- A power rack's site supply, and its cables to a plasma etcher except those of two pumps, pass through this plate, low at the rear. They leave level and then turn down to the floor.
- It fills 2 U (88.9 mm) of a 19-inch rack. Datum: its middle. M6 threads lie 232.55 mm to either side, 38.1 mm up and down. The uprights leave 451 mm between them.
- Cable glands, with spanner sizes: one M40 (46 mm), four M25 (30), two M20 (24), three M16 (20), two M12 (15). Their threads are 9 mm long and their nuts 5 mm thick.
- Both M20 glands and one M16 earth their cables' screens on the plate, all round.
- Two N-type RF jacks, thread 15.88 mm, hexagon 20 mm.
- One M5 earth stud.
- Load: someone catches a cable with 100 N.
- Dry corridor, 18 to 30 °C. 60 a year.

Twelve glands, two jacks and a stud share one 2 U panel that must also conduct. I choose 3 mm DC01, laser cut flat and zinc plated. Paint would insulate the screens' glands from the plate.

- **Thickness:** 100 N on the middle gland gives 100 × 465 / 4 / (63 × 3² / 6) = 123 MPa across its hole. In 2 mm it would be 277 MPa, and the plate would bend. The 9 mm gland threads still pass 3 mm of plate and a 5 mm nut.
- **Layout:** in one row, the hexagons would fill 344 of the 451 mm and leave about 7 mm between them for a spanner. I set the small ones in two rows, 20 mm above and below the middle, and the M40 alone at one end.
- **Holes:** 0.3 mm over each gland's thread, 16.2 mm for the jacks and 5 mm for the stud.
- **Outline:** 482.6 x 88.1 mm, which leaves 0.8 mm to the next panel. Four slots of 10.3 x 6.8 mm let it shift sideways on its screws.

CAD program (OpenSCAD, mm):

```openscad
// Entry plate. Rear panel under the doors: the cables leave level, with room to turn down to the floor. Its outside looks to -z.

$fn = 96;

U = 44.45;
PANEL_W = 482.6;
PANEL_T = 3;
PANEL_GAP = 0.8;
HOLE_X = 465.1 / 2;
RACK_SLOT = [10.3, 6.8];
ENTRY_BAY = [2, 38.1];  // units high, height of the rack screws above and below the middle
BUSH_PLAY = 0.3;  // of a threaded bush in its panel hole
RF_JACK_HOLE = 16.2;
ENTRY_ROW = 20;  // two rows in the entry plate
ENTRY_JACKS = [[105, ENTRY_ROW], [150, ENTRY_ROW]];
ENTRY_GLANDS = [  // size, x, y
    [40, -155, 0],          // site
    [25, -100, ENTRY_ROW],  // electronics
    [25, -50, ENTRY_ROW],   // gauges
    [25, 0, ENTRY_ROW],     // valves
    [20, 50, ENTRY_ROW],    // motor
    [25, -75, -ENTRY_ROW],  // heaters
    [16, -25, -ENTRY_ROW],  // DC
    [20, 25, -ENTRY_ROW],   // sensors
    [16, 75, -ENTRY_ROW],   // interlock
    [16, 125, -ENTRY_ROW],  // remote
    [12, 162, -ENTRY_ROW],  // stop
    [12, 195, -ENTRY_ROW]   // lid
];
ENTRY_STUD_AT = [195, ENTRY_ROW];


// Round holes.
module pierce(points, d) {
    for (p = points)
        translate(p) circle(d = d);
}

module gland_holes(glands) {
    for (g = glands)
        pierce([[g[1], g[2]]], g[0] + BUSH_PLAY);
}

module slot(size) {
    hull()
        for (side = [-1, 1])
            translate([side * (size[0] - size[1]) / 2, 0]) circle(d = size[1]);
}

// Outline of a 19 inch panel with its fixing slots.
module rack_face(bay) {
    difference() {
        offset(r = 1)
            square([PANEL_W - 2, bay[0] * U - PANEL_GAP - 2], center = true);
        for (x = [-HOLE_X, HOLE_X], y = [-bay[1], bay[1]])
            translate([x, y]) slot(RACK_SLOT);
    }
}


linear_extrude(PANEL_T)
    difference() {
        rack_face(ENTRY_BAY);
        gland_holes(ENTRY_GLANDS);
        pierce(ENTRY_JACKS, RF_JACK_HOLE);
        pierce([ENTRY_STUD_AT], 5);
    }
```
